A grapple jaw is closed by a cylinder that pushes on two ribs near its middle. The ribs do not reach the jaw's pivot pins; four outer plates do. One member must carry the thrust across.

Positions from the jaw's middle plane, on both sides: ribs 51 to 61, inner plates 113 to 123, side plates 175 to 185. All are 10 thick and can be cut to suit.

The cylinder gives 142 kN, and 182 kN when its relief valve opens. The linkage between the jaws can then add up to 31 kN to each rib, the same way. Round the member's axis there is free room to a radius of 43 mm. Its ends must stay within the jaw's lip, which is 392 wide. Stone and mud reach it. The yearly need is 400.

With 91 + 31 = 122 kN on each rib and the nearest support 62 mm further out, the member bends under 122 x 0.062 = 7.6 kN m. A solid round bar of 60 mm has a section modulus of 21.2 cm3, so the stress is about 360 MPa at worst and 210 in normal gripping. That ignores any help from the side plates.

I take wear steel bar, which has strength to spare and stands up to the stone that rubs it. A round bar threads through all six plates and can be welded round each one.

It is sawn and faced to 386 mm, so 8 mm stands out beyond each side plate for the outer weld and still lies inside the lip's width. Chamfers of 2 mm help it through the plates.

CAD program (OpenSCAD, mm):

```openscad
// Cross bar.

$fn = 96;

PLATE = 10;
BUSH_L = 50;
SIDE_PLAY = 1;
RIB_Y = BUSH_L + SIDE_PLAY;
FORK_GAP = BUSH_L + 2 * SIDE_PLAY;
INNER_Y = RIB_Y + PLATE + FORK_GAP;
SIDE_Y = INNER_Y + PLATE + FORK_GAP;
FACE_Y = SIDE_Y + PLATE;
CROSS_D = 60;
CROSS_EDGE = 2;
HEAD_T = 8;

// A turned diameter from z0 up to z1, with a chamfer c at both ends.
module turned(d, z0, z1, c) {
    r = d / 2;
    rotate_extrude()
        polygon([
            [0, z0], [r - c, z0], [r, z0 + c],
            [r, z1 - c], [r - c, z1], [0, z1]
        ]);
}

CROSS_END = FACE_Y + HEAD_T;

turned(CROSS_D, -CROSS_END, CROSS_END, CROSS_EDGE);
```
